- Stiffens one upright edge of a cabinet door against its foam seal.
- The door is a 1.5 mm stainless pan, 1480 high outside, with rims 23 deep. Inside, 1477 is clear between the end rims.
- Datum: inner corner between door skin and upright rim. The bend there has an inside radius of 1.5 mm.
- The foam strip starts 21 mm from the rim. The cabinet's front face is 24.5 mm behind the skin when the door is shut.
- Load: 0.18 N/mm along the edge, pushing the door outwards; the hinges are 1186 apart.
- Welded in; damp outdoor air.
- 400 pieces a year.

The door's edge needs depth, and there are only 21 mm of width beside the foam. A stock rectangular tube, 20 x 15 x 1.5 mm in 304, fits with 1 mm to spare and lies against both skin and rim. Its 3 mm corners clear the bend.

Counting 40 mm of door skin, the rim alone has a second moment of about 4000 mm⁴. With the tube it has about 8000, so the edge bows half as much. Being closed, the tube also resists twist, which an open rim hardly does.

It is sawn to 1470 mm, which leaves 3.5 mm at each end to drop it into the pan. There are no holes or bends, so sawing and deburring finish it.

The model, in build123d:

```python
"""Rim tube."""

from build123d import *

WALL_T = 1.5
TUBE_R = 3
RIM_TUBE, RIM_TUBE_L = (20, 15), 1470  # boxes each upright rim against the foam's push


def box_tube(w, h, length):
    """Welded tube along y, about its middle."""
    with BuildPart() as tube:
        with BuildSketch(Plane.XZ):
            RectangleRounded(w, h, TUBE_R)
            RectangleRounded(w - 2 * WALL_T, h - 2 * WALL_T, TUBE_R - WALL_T, mode=Mode.SUBTRACT)
        extrude(amount=length / 2, both=True)
    return tube.part


result = box_tube(*RIM_TUBE, RIM_TUBE_L)
```
